The electrics of a benchtop glue dispenser, about 2 kg in all, need a carrier that slides out backward for service, 300 a year. It runs on the base's floor between guides 357 mm apart, under lips 10.5 mm above that floor, and may reach 500 mm forward from the rear panel's inner face. Measured from that face and the middle, it holds three drivers 120 mm to the left at 119, 244 and 369 mm (two M3 each, 112 mm apart fore and aft), a power supply 110 mm to the right at 219 mm (M4 from below, 50 x 150 mm), a circuit board 97 mm to the right at 424 mm (six M3: 66 mm left, 10 mm and 66 mm right of its middle, in rows 92 mm apart), and an earth bar 145 mm to the right at 59 mm (two M4, 66 mm apart); the rear panel takes M4 screws 55 mm each side, 23.5 mm above the floor.

The carrier has to slide, give the units a flat floor and leave room for screws below them. I fold it from 1.5 mm galvanised sheet, laser-cut. The zinc saves a paint step and leaves bare metal under the earth bar.

Both long edges fold down 10 mm. They are the runners, they stiffen the floor, and they keep 8.5 mm free beneath it for clinch nuts and the supply's screw heads. At 356 mm wide the tray has 0.5 mm of play on each side, and 0.5 mm under the lips.

At the rear a tab 140 mm wide folds up, with two M4 clinch nuts, so the rear panel and the tray come out as one. Drivers get M3 clinch nuts and the board gets pressed standoffs, so nobody has to hold a nut under the floor. The supply has its own threads and needs only 4.5 mm holes.

The part in CadQuery (millimetres):

```python
"""Tray. y runs backward from the machine's front edge, with the rear panel's inner face at y = REAR_Y = 558.6; z = 0 is the underside of the tray's floor, 8.5 above the base's floor."""

import cadquery as cq

BOTH = (-1, 1)
CLEAR = {3: 3.4, 4: 4.5, 5: 5.5, 6: 6.6, 8: 9, 10: 11}
CLINCH_HOLE = {3: 4.2, 4: 5.4}
T = 1.2
SHELL_T = 1.5
TRAY_T = 1.5
SEAM = 0.2
DEPTH = 560
FOOT_H = 35
MID_Y = DEPTH / 2
SHELL_D = DEPTH - 2 * (T + SEAM)
FLOOR_Z = FOOT_H + SHELL_T
TRAY_W, TRAY_FRONT, TRAY_RIM, TRAY_TAB = 356, 70, 10, (140, 23)  # a drawer: it slides out backward with the rear panel and all that stands on it
TRAY_TOP = FLOOR_Z + TRAY_RIM
TRAY_Z = TRAY_TOP - TRAY_T
TRAY_SCREWS = [(s * 55, 60) for s in BOTH]
SUPPLY_AT = (110, 340)
SUPPLY_HOLES = [(sx * 25, sy * 75) for sx in BOTH for sy in BOTH]
DRIVERS = [(-120, y) for y in (190, 315, 440)]
DRIVER_HOLES = [(0, s * 56) for s in BOTH]
BOARD_AT = (97, 135)
BOARD_HOLES = [(x, sy * 46) for x in (-66, 10, 66) for sy in BOTH]
EARTH_BAR_AT = (145, 500)
EARTH_STUDS = [(0, s * 33) for s in BOTH]
REAR_Y = MID_Y + SHELL_D / 2


def spread(centres, pattern):
    return [(cx + x, cy + y) for cx, cy in centres for x, y in pattern]


def floor_holes(points, d):
    """Cutters through the tray's floor."""
    return cq.Workplane("XY").pushPoints(points).circle(d / 2).extrude(TRAY_T)


t, x, (tab, height) = TRAY_T, TRAY_W / 2, TRAY_TAB

# floor with its two rims folded down
floor = (
    cq.Workplane("XZ", origin=(0, REAR_Y - 2 * t, 0))
    .polyline([
        (-x, t - TRAY_RIM), (-x, t), (x, t), (x, t - TRAY_RIM),
        (x - t, t - TRAY_RIM), (x - t, 0), (t - x, 0), (t - x, t - TRAY_RIM),
    ])
    .close()
    .extrude(REAR_Y - 2 * t - TRAY_FRONT)
)
floor = floor.edges("|Y").filter(lambda e: abs(e.Center().z) < t / 2).fillet(t)
floor = floor.edges("|Y").filter(lambda e: e.Center().z > t / 2).fillet(2 * t)

# tab folded up against the rear panel
rear_tab = (
    cq.Workplane("YZ", origin=(-tab / 2, 0, 0))
    .polyline([
        (REAR_Y - 6 * t, 0), (REAR_Y, 0), (REAR_Y, height),
        (REAR_Y - t, height), (REAR_Y - t, t), (REAR_Y - 6 * t, t),
    ])
    .close()
    .extrude(tab)
)
rear_tab = rear_tab.edges(cq.selectors.NearestToPointSelector((0, REAR_Y - t, t))).fillet(t)
rear_tab = rear_tab.edges(cq.selectors.NearestToPointSelector((0, REAR_Y, 0))).fillet(2 * t)

screw_holes = (
    cq.Workplane("XZ", origin=(0, REAR_Y, 0))
    .pushPoints([(sx, sz - TRAY_Z) for sx, sz in TRAY_SCREWS])
    .circle(CLINCH_HOLE[4] / 2)
    .extrude(t)
)

tray = (
    floor.union(rear_tab)
    .cut(screw_holes)
    .cut(floor_holes(spread(DRIVERS, DRIVER_HOLES) + spread([BOARD_AT], BOARD_HOLES), CLINCH_HOLE[3]))
    .cut(floor_holes(spread([SUPPLY_AT], SUPPLY_HOLES), CLEAR[4]))
    .cut(floor_holes(spread([EARTH_BAR_AT], EARTH_STUDS), 4))
)

result = tray
```
